Background: a gear motor's second and third stages share one planet gear, six to a unit, so 300,000 are needed a year. The third stage sets the load.

The gear must:
- mesh with an 11-tooth sun (module 0.6, 20°, shift 0.40, root radius 2.79, tip radius 4.10) and a 46-tooth ring (shift 0.16, tip radius 13.5), with its centre 8.7 mm from their axis;
- leave 0.07 mm of play at each mesh, since the whole unit may have only 1.5° at its shaft;
- turn freely on a hardened 4 mm pin, greased, at up to about 500 rpm;
- fit between two carrier faces that can close to 7.1 mm;
- carry 287 N on a tooth and 575 N on the pin at stall;
- slide into mesh from either end during assembly.

A tooth load of 287 N gives about 287 / (6.3 × 0.6 × 0.3) = 250 MPa at the root, and more when the planets share unevenly. That rules out plastic and calls for hardened steel. At 300,000 a year, pressing and sintering gives the whole tooth form without cutting; only the bore is honed after hardening.

The gear has 17 teeth, because 0.6 × (46 − 17) / 2 gives the 8.7 mm centre distance. Each root is a single full round between the flanks, to keep the stress down where a sharp corner would raise it.

Width is 7 mm, 0.1 mm less than the gap when the carriers close up. The 4.05 mm bore leaves just 0.05 mm on the pin, as this play adds directly to that of the output shaft.

Both ends of every tooth are chamfered at the tip. The gear therefore has no wrong way round.

The model, in CadQuery:

```python
"""Planet gear."""

import math
import cadquery as cq

EDGE = 0.3  # edge break and lead-in
MODULE, PRESSURE_ANGLE = 0.6, 20
SUN_TEETH, PLANET_TEETH, RING_TEETH = 11, 17, 46
SUN_SHIFT, PLANET_SHIFT = 0.4, 0.16  # they bring both meshes to one centre distance
TOOTH_PLAY = 0.035  # off each tooth: 0.07 a mesh, about 1 degree at the output
TIP_ROOM = 0.25 * MODULE
PIN_CIRCLE_R = MODULE * (RING_TEETH - PLANET_TEETH) / 2
SUN_ROOT_R = MODULE * (SUN_TEETH / 2 - 1.25 + SUN_SHIFT)
PLANET_ROOT_R = MODULE * (PLANET_TEETH / 2 - 1.25 + PLANET_SHIFT)
PLANET_TIP_R = PIN_CIRCLE_R - SUN_ROOT_R - TIP_ROOM
PLANET_W = 7
PLANET_BORE = 4.05
TIP_LEAD, TIP_LEAD_ANGLE = 0.6, 30  # every tooth is chamfered at the end that slides into mesh
TIP_LEAD_L = TIP_LEAD * math.tan(math.radians(TIP_LEAD_ANGLE))


def polar(radius, angle):
    return radius * math.cos(math.radians(angle)), radius * math.sin(math.radians(angle))


def tip_lead(tip_r, z, into):
    """The cutter for the chamfer on the teeth's end at z. into: the way along z into the gear."""
    corners = [(tip_r - TIP_LEAD, z), (tip_r + TIP_LEAD, z), (tip_r + TIP_LEAD, z + 2 * into * TIP_LEAD_L)]
    return cq.Workplane("XZ").polyline(corners).close().revolve(360, (0, 0, 0), (0, 1, 0))


def gear_outline(teeth, shift, root_r, tip_r, play):
    """Involute teeth, one of them on +x. Each root is one full round, tangent to both flanks at the base circle."""
    involute = lambda angle: math.tan(angle) - angle
    alpha = math.radians(PRESSURE_ANGLE)
    base_r = MODULE * teeth / 2 * math.cos(alpha)
    half = lambda r: math.degrees((math.pi / 2 + 2 * shift * math.tan(alpha) - play / MODULE) / teeth + involute(alpha) - involute(math.acos(min(base_r / r, 1))))
    radii = [base_r + (tip_r - base_r) * (k / 5) ** 1.5 for k in range(6)]
    pitch = 360 / teeth
    outline = cq.Workplane("XY").moveTo(*polar(base_r, -half(base_r)))
    for middle in (k * pitch for k in range(teeth)):
        rising, falling = ([polar(r, middle + side * half(r)) for r in radii] for side in (-1, 1))
        outline = (
            outline.spline(rising[1:], includeCurrent=True)
            .threePointArc(polar(tip_r, middle), falling[-1])
            .spline(falling[-2::-1], includeCurrent=True)
            .threePointArc(polar(root_r, middle + pitch / 2), polar(base_r, middle + pitch - half(base_r)))
        )
    return outline.close()


outline = gear_outline(PLANET_TEETH, PLANET_SHIFT, PLANET_ROOT_R, PLANET_TIP_R, TOOTH_PLAY)
tip_r = PLANET_TIP_R
width = PLANET_W
bore = PLANET_BORE

gear = (
    outline.extrude(width)
    .cut(cq.Workplane("XY").circle(bore / 2).extrude(width))
    .edges("%CIRCLE")
    .filter(lambda e: abs(2 * e.radius() - bore) < 1e-3)
    .chamfer(EDGE)
    .cut(tip_lead(tip_r, 0, 1))
    .cut(tip_lead(tip_r, width, -1))
)

result = gear
```
